- Seals the cover over the wiring window in the side of a robot's upper arm. IP67, 400 a year.
- Datum: the shoulder axis; x forward, z up the arm.
- The seat's lower end is an arc of 73 mm radius about the datum. Its upper end is an arc of 55.5 mm radius about (−16, 261). Both bow into the seat. Outward of x = ±46 at the lower end, and of x = −58 and 26 at the upper, the ends run straight at z = 60 and z = 220; 10 mm radii about (±46, 70), (−58, 210) and (26, 210) join them to the arcs.
- The arm's skin bounds the sides: the back at about x = −63 at z = 60, −64 at 104 and −65 from 155 up; the front at about x = 52 at z = 60, 47 at 80, 41 at 104, 33 at 155 and 30 from 185 up. The skin's wall is 6 mm.
- Window: x from −48 to 14, z from 88 to 172; keep it clear.
- M4 screws at (22, 194), (31, 107), (−57, 192), (−56, 100), each with a metal land of 6.1 mm diameter that holds the cover 2 mm off.
- Torque limit 1.2 N m.

The cover continues the arm's skin, so the seal's edge has to follow the same curves without showing. The sides follow the skin, and the two ends stay 1 mm short of the seat's arcs, so the foam can spread there when it is squeezed.

The band is 6 mm wide all round, the same as the arm's wall. Four ears with 6.3 mm holes surround the lands with 3 mm of foam. The rear lower ear ends at x = −49.9, just outside the window.

For the material I choose closed-cell foam. It is 3 mm free and 2 mm when the lands touch, a squeeze that screws at 1.2 N m can manage. The outline is curved on three sides, but a cutting die follows it at no extra trouble, and the piece needs nothing else done to it.

The model, in FreeCAD:

```python
"""Arm gasket, lying flat on z = 0: x forward and y up the arm (the brief's z), both from the shoulder axis; z out of the arm's side."""

import math

import FreeCAD as App
import Part
from FreeCAD import Vector

DRAFT = math.tan(math.radians(1.3))
WALL = 6
GASKET, SEAM, LAND = 3, 2, 0.8  # a closed-cell foam gasket free and squeezed, and the width of the metal land round each screw that stops it there
CLEARANCE = {3: 3.4, 4: 4.5, 5: 5.5, 6: 6.6, 8: 9, 10: 11}


def polar(radius, angle, x=0, y=0):
    return x + radius * math.cos(math.radians(angle)), y + radius * math.sin(math.radians(angle))


WAIST_ROWS = [(8, -61, 62, 67, 16), (30, -63, 61, 67, 17), (56, -64, 54, 66, 18), (104, -65, 42, 64, 20), (155, -66, 34, 62, 20), (185, -66, 31, 62, 20),
              (206, -66, 31, 68, 24), (229, -66, 32, 80, 30), (262, -65, 34, 84, 30)]  # z, back, front, half width, corner
ARM_SEAM = 38
ARM_SEAT = [(75, 70, 10), (75, 210, 10), (26, 210, 10), (-16, 261, -55.5), (-58, 210, 10), (-85, 210, 10), (-85, 70, 10), (-46, 70, 10), (0, 0, -73), (46, 70, 10)]
ARM_SCREWS, ARM_SCREW_SIZE = [(22, 194), (31, 107), (-57, 192), (-56, 100)], 4


def outline(arcs, grow=0):
    """The wire round a list of arcs, grown all round."""
    turns = [math.atan2(b[1] - a[1], b[0] - a[0]) - math.acos((a[2] - b[2]) / math.dist(a[:2], b[:2])) for a, b in zip(arcs, arcs[1:] + arcs[:1])]
    bows = []
    for (x, y, r), first, last in zip(arcs, turns[-1:] + turns, turns):
        sweep = (last - first) % math.tau - math.tau * (r < 0)
        bows.append([Vector(*polar(r + grow, math.degrees(first + sweep * part), x, y), 0) for part in (0, 0.5, 1)])
    edges = []
    for a, b in zip(bows, bows[1:] + bows[:1]):
        edges += [Part.Arc(*a).toShape(), Part.LineSegment(a[2], b[0]).toShape()]
    return Part.Wire(edges)


def area(arcs, grow=0):
    return Part.Face(outline(arcs, grow))


def even(rows, count=16):
    """Rows at even steps, on curves that pass through the given ones and never overshoot them."""
    rates = [[(v - u) / (b[0] - a[0]) for u, v in zip(a, b)] for a, b in zip(rows, rows[1:])]
    slopes = [rates[0], *([2 * p * q / (p + q) if p * q > 0 else 0 for p, q in zip(a, b)] for a, b in zip(rates, rates[1:])), rates[-1]]
    for i in range(count):
        s = rows[0][0] + (rows[-1][0] - rows[0][0]) * i / (count - 1)
        k = max(j for j in range(len(rows) - 1) if rows[j][0] <= s)
        h = rows[k + 1][0] - rows[k][0]
        t = (s - rows[k][0]) / h
        yield [(1 + 2 * t) * (1 - t) ** 2 * a + t * (1 - t) ** 2 * h * p + t * t * (3 - 2 * t) * b + t * t * (t - 1) * h * q
               for a, b, p, q in zip(rows[k], rows[k + 1], slopes[k], slopes[k + 1])]


def flowing(rows, wall=0):
    """A smooth solid along z through rows (z, x0, x1, half width, corner radius), with draft from y = 0; with wall, the room inside it."""
    wires = []
    for z, x0, x1, half, r in even(rows):
        y, lean = half - r, (half - r) * DRAFT
        tilt = math.degrees(math.atan(DRAFT))
        ends = [(x1 - r - lean, y, tilt, 90), (x0 + r + lean, y, 90, 180 - tilt), (x0 + r + lean, -y, 180 + tilt, 270), (x1 - r - lean, -y, 270, 360 - tilt)]
        a, b, c, d = [[Vector(*polar(r - wall, turn, u, v), z) for turn in (first, (first + last) / 2, last)] for u, v, first, last in ends]
        front, back = Vector(x1 - wall, 0, z), Vector(x0 + wall, 0, z)
        runs = [(front, a[0]), a, (a[2], b[0]), b, (b[2], back), (back, c[0]), c, (c[2], d[0]), d, (d[2], front)]
        wires.append(Part.Wire([Part.LineSegment(*run).toShape() if len(run) == 2 else Part.Arc(*run).toShape() for run in runs]))
    return Part.makeLoft(wires, True, False, False, 8)


def waist(wall=0):
    """The waist's section in the plane of the arm's rim, laid flat on z = 0."""
    y = -(ARM_SEAM + SEAM)
    corners = [Vector(x, y, z) for x, z in ((-200, -100), (200, -100), (200, 400), (-200, 400), (-200, -100))]
    section = Part.Face(Part.makePolygon(corners)).common(flowing(WAIST_ROWS, wall))
    sides, curves = [], []
    for edge in section.Edges:
        if edge.BoundBox.ZLength > 100:  # the front and the back
            points = sorted((Vector(p.x, p.z, 0) for p in edge.discretize(128)), key=lambda p: p.y)
            curve = Part.BSplineCurve()
            curve.interpolate(points)
            sides.append(points)
            curves.append(curve.toShape())
    a, b = sides
    top = Part.LineSegment(a[-1], b[-1]).toShape()
    bottom = Part.LineSegment(b[0], a[0]).toShape()
    return Part.Face(Part.Wire([curves[0], top, curves[1], bottom]))


def land_radius(size):
    return CLEARANCE[size] / 2 + LAND


def disc(radius, x, y):
    return Part.Face(Part.Wire(Part.Circle(Vector(x, y, 0), Vector(0, 0, 1), radius).toShape()))


def round_nooks(face, eye, radius):
    """The face with its corners rounded where arcs of radius eye break into its outline."""
    edges = face.OuterWire.OrderedEdges
    curves = [edge.Curve for edge in edges]
    ranges = [edge.ParameterRange for edge in edges]
    spans = [list(ends) for ends in ranges]
    is_eye = [isinstance(curve, Part.Circle) and abs(curve.Radius - eye) < 1e-4 for curve in curves]
    fillets = {}
    for i in range(len(edges)):
        j = (i + 1) % len(edges)
        if is_eye[i] == is_eye[j]:
            continue
        arc, side = (i, j) if is_eye[i] else (j, i)
        bow, run = curves[arc], curves[side]
        # the ends at which the two edges meet
        a, b = min(((m, n) for m in (0, 1) for n in (0, 1)),
                   key=lambda e: bow.value(ranges[arc][e[0]]).distanceToPoint(run.value(ranges[side][e[1]])))
        # slide the fillet along the eye until it just touches the side
        near, far = ranges[arc][a], sum(ranges[arc]) / 2
        for _ in range(50):
            turn = (near + far) / 2
            start = bow.value(turn)
            centre = bow.Center + (start - bow.Center) * ((eye + radius) / eye)
            touch = run.parameter(centre)
            end = run.value(touch)
            if centre.distanceToPoint(end) < radius:
                near = turn
            else:
                far = turn
        spans[arc][a], spans[side][b] = turn, touch
        out = (start - centre) + (end - centre)
        middle = centre + out * (radius / out.Length)
        fillets[i] = Part.Arc(start, middle, end).toShape()
    loop = []
    for i, edge in enumerate(edges):
        loop.append(edge if spans[i] == list(ranges[i]) else curves[i].toShape(*spans[i]))
        if i in fillets:
            loop.append(fillets[i])
    return Part.Face(Part.Wire(loop))


def gasket(screws, size, rim, opening):
    bore = land_radius(size) + 0.1
    eye = bore + GASKET
    hole = opening.cut([disc(eye, x, y) for x, y in screws]).Faces[0]
    hole = round_nooks(hole, eye, 0.5)
    profile = rim.cut([hole] + [disc(bore, x, y) for x, y in screws]).Faces[0]
    return profile.extrude(Vector(0, 0, GASKET))


rim, opening = [area(ARM_SEAT, -1 - wall).common(waist(wall)).Faces[0] for wall in (0, WALL)]

result = gasket(ARM_SCREWS, ARM_SCREW_SIZE, rim, opening)
Part.show(result)
```
